Please design the first pinion of a servo's gear train. It sits on the motor's 1.0 mm steel shaft, whose four knurled ridges measure 1.1 mm across, and must never slip on it.

Heights are from the motor's front face. The motor's bush ends at 0.6 and the shaft at 2.0. The mating wheel spans 1.15 to 1.95 and has 34 teeth, module 0.3, 20°, profile shift -0.45, on a centre distance of 6.15 mm. The reduction is 34:7. A fixed plastic boss surrounds the pinion, 3.2 mm across inside at its narrowest, with its ceiling at 2.2.

The motor gives 3 mN m at stall and 12,800 rpm free. It reverses constantly, in grease, at 0 to 45 °C. Quantity: 200,000 a year.

Seven teeth follow from the ratio. So few would be deeply undercut at the root, so I shift the profile by +0.45. A standard hob would need +0.59 to leave no undercut, so a little remains. The shift matches the wheel's -0.45 and leaves the centre distance at 6.15 mm. The tips then measure 2.9 mm across and clear the boss.

Between tooth root and bore there is only 0.31 mm. A plastic rim that thin would creep or split on a knurled shaft, so the pinion is free-cutting brass. The blank is turned, drilled and parted off from bar, then hobbed.

The bore is a plain 1.0 mm with a 0.1 mm chamfer to start the shaft. The ridges bite into it and carry the torque, so no flat or glue is needed. At 3 mN m the teeth see about 3 N.

A length of 1.3 mm reaches from just above the motor's bush to the end of the shaft and covers the whole face of the wheel.

The part in CadQuery (millimetres):

```python
"""Motor pinion. z = 0 is the end at the shaft's tip, 2.0 from the motor's front face; +z points to the motor, and the bore's chamfer faces it."""

import math
import cadquery as cq

CHAMFER = 0.1
MESH_1 = (0.3, 7, 34, 0.45, -0.45, 20, 0.3)
PINION_ADDENDUM, WHEEL_ADDENDUM = 0.85, 0.95  # in modules; short tips keep their land
BACKLASH = 0.05
PINION_L = 1.3
PINION_BORE = 1


def polar(radius, degrees):
    return radius * math.cos(math.radians(degrees)), radius * math.sin(math.radians(degrees))


def teeth(z, module, count, shift, pressure_angle, addendum, dedendum, gap_at_left):
    """An involute outline whose roots are one arc, tangent to both flanks: a tooth points to +x, or a gap to -x."""
    alpha, pitch_r = math.radians(pressure_angle), module * count / 2
    base_r, tip_r, root_r = pitch_r * math.cos(alpha), pitch_r + module * (addendum + shift), pitch_r - module * (dedendum - shift)
    thickness = math.pi / 2 + 2 * shift * math.tan(alpha) - BACKLASH / module / 2

    def roll(r):
        return math.acos(base_r / max(r, base_r))

    def half_angle(r):
        return math.degrees(thickness / count + math.tan(alpha) - alpha - math.tan(roll(r)) + roll(r))

    def arc_floor(r):
        """How deep the arc reaches that leaves the flanks at radius r."""
        half_gap = math.pi / count - math.radians(half_angle(r))
        return r * math.cos(half_gap) - r * math.sin(half_gap) * math.tan(math.pi / 4 - (half_gap + roll(r)) / 2)

    foot_r = root_r
    while arc_floor(foot_r) < root_r:
        foot_r += 0.001
    start_r = base_r if foot_r < base_r - 0.02 else foot_r
    mid_r = 0.6 * start_r + 0.4 * tip_r
    step, foot, mid, tip = 360 / count, half_angle(start_r), half_angle(mid_r), half_angle(tip_r)
    first = 180 + step / 2 if gap_at_left else 0

    plan = cq.Workplane("XY", origin=(0, 0, z)).moveTo(*polar(foot_r, first - foot))
    for k in range(count):
        at = first + k * step
        if start_r > foot_r:
            plan = plan.lineTo(*polar(start_r, at - foot))
        plan = (
            plan.threePointArc(polar(mid_r, at - mid), polar(tip_r, at - tip))
            .threePointArc(polar(tip_r, at), polar(tip_r, at + tip))
            .threePointArc(polar(mid_r, at + mid), polar(start_r, at + foot))
        )
        if start_r > foot_r:
            plan = plan.lineTo(*polar(foot_r, at + foot))
        plan = plan.threePointArc(polar(root_r, at + step / 2), polar(foot_r, at + step - foot))
    return plan.close()


def pinion_teeth(z, mesh, gap_at_left=False):
    module, count, _, shift, _, pressure_angle, root_play = mesh
    return teeth(z, module, count, shift, pressure_angle, PINION_ADDENDUM, WHEEL_ADDENDUM + root_play, gap_at_left)


pinion = (
    pinion_teeth(0, MESH_1)
    .extrude(PINION_L)
    .faces(">Z")
    .workplane(origin=(0, 0, PINION_L))
    .cskHole(PINION_BORE, PINION_BORE + 2 * CHAMFER, 90)
)

result = pinion
```
